A toothed belt on the side of a robot's fork tilts the wrist. It needs a guard that keeps out dust, mist and weld spatter, as the arc burns close by.

Zero is the tilt axis on the fork's flat side; x runs back along the forearm. The flat is 86 mm wide, rounded about the tilt axis, and reaches back to x 253. The drive's recess opens it to a radius of 38 mm round the tilt axis, and to y ±33 behind that as far as x 185, from where it narrows and ends at x 214. It has M3 threads at x 23 and 119, y ±37.5, and at x 203, y ±29. A 1 mm rubber gasket on it is 0.85 mm thick when squeezed.

Two pulleys stand 17 mm out of the flat: one of radius 19 at zero, one of radius 25 at x 160, which moves by 2 mm either way. Screw heads stand 4 mm out at x 118 and 202, y ±12.

The fork gets knocked against fixtures. 2,000 a year.

Spatter and knocks rule out thin plastic here, so the guard is a sand casting in A356, tumbled and painted. Its foot is milled flat, as a cast face of this length is out of true by more than the 0.15 mm that the gasket gives. Its outline follows the flat: a radius of 43 mm round the tilt axis, then almost straight sides and a rounded tail that ends 251 mm back. The back end slopes, so that it slides off a fixture instead of catching.

It is 22 mm high with a 4.5 mm roof. The hollow is thus 17.5 deep, and with the gasket's 0.85 it clears the pulleys by 1.35 mm. The hollow is about 60 mm wide, which leaves some 12 mm of rim for the gasket and the screws. The fork's recess is wider than the hollow, so along the sides the gasket bears on the outer 9 to 10 mm, and round the tilt axis on the outer 5 mm only.

The M3 heads are sunk until 5 mm of metal lies under them, so short screws do. At the sides a closed counterbore of 6.5 mm would leave barely 2 mm of outer wall. There I cut open notches 10 mm wide instead, which also let the driver in easily.

CAD program (FreeCAD, mm):

```python
"""Wrist gear cover."""

import math
import FreeCAD as App
import Part
from FreeCAD import Vector

FOREARM_LENGTH = 665  # x of the tilt axis in this program
DRAFT = math.tan(math.radians(1.5))
FORK_HALF = 43
GEAR_LID = 22


def outline(circles, height, inset=0):
    """The wire of a belt that runs anticlockwise round circles (u, v, r)."""
    wheels = [(Vector(u, v, height), r - inset) for u, v, r in circles]
    ways = [math.atan2((b - a).y, (b - a).x) - math.acos((p - q) / (b - a).Length)
            for (a, p), (b, q) in zip(wheels, wheels[1:] + wheels[:1])]

    def spot(k, way):
        centre, r = wheels[k]
        return centre + Vector(r * math.cos(way), r * math.sin(way), 0)

    edges = []
    for k in range(len(wheels)):
        turn = (ways[k] - ways[k - 1]) % math.tau
        edges.append(Part.Arc(spot(k, ways[k - 1]), spot(k, ways[k - 1] + turn / 2), spot(k, ways[k])).toShape())
        edges.append(Part.LineSegment(spot(k, ways[k]), spot((k + 1) % len(wheels), ways[k])).toShape())
    return Part.Wire(edges)


def grid(width, height):
    return [(u * width / 2, v * height / 2) for u in (-1, 1) for v in (-1, 1)]


def about(centre, at):
    return [(centre[0] + u, centre[1] + v) for u, v in at]


def level(part, height):
    """The edges that lie wholly at one height along z."""
    return [e for e in part.Edges if all(abs(v.Z - height) < 0.001 for v in e.Vertexes)]


FORK_LID = [(436, 0, 22), (474, 0, 42), (FOREARM_LENGTH, 0, FORK_HALF), (474, 0, 42)]
CLEARANCE = 3.4  # M3
HEAD = 5.5

LID_TAIL = [(462, -29), (462, 29)]
LID_SIDES, LID_NOTCHES = [about((594, 0), grid(96, across)) for across in (75, 79)]
LID_GRIP = 5


def fork_cover_skin(height):
    """Its foot stands on z = 0, on the squeezed gasket. Here x runs forward along the forearm, with the tilt axis at 665; the brief's x is 665 less this one."""
    crown = [(u + 22 * (k == 0) + 12 * (k % 2), v, r - 1) for k, (u, v, r) in enumerate(FORK_LID)]
    cover = Part.makeLoft([outline(FORK_LID, 0), outline(crown, height)], True, True)
    return cover.makeFillet(7, level(cover, height))


def lid_holes(height):
    shanks = [Part.makeCylinder(CLEARANCE / 2, height, Vector(u, v, 0)) for u, v in LID_TAIL + LID_SIDES]
    sunk = height - LID_GRIP
    heads = [Part.makeCylinder((HEAD + 1) / 2, sunk, Vector(u, v, LID_GRIP)) for u, v in LID_TAIL]
    # notches for the side screws
    notches = [Part.makeCylinder(10 / 2, sunk, Vector(u, v, LID_GRIP)) for u, v in LID_NOTCHES]
    return shanks + heads + notches


def lid_room(height):
    """The cast hollow of a fork cover."""
    circles = [(463, 0, 20), (494, 0, 30), (FOREARM_LENGTH, 0, 31), (494, 0, 30)]
    start, end = -5, height - 4.5
    room = Part.makeLoft([outline(circles, start), outline(circles, end, (end - start) * DRAFT)], True, True)
    return room.makeFillet(3, level(room, end))


height = GEAR_LID

cover = fork_cover_skin(height).cut(lid_room(height))
for hole in lid_holes(height):
    cover = cover.cut(hole)

result = cover
Part.show(result)
```
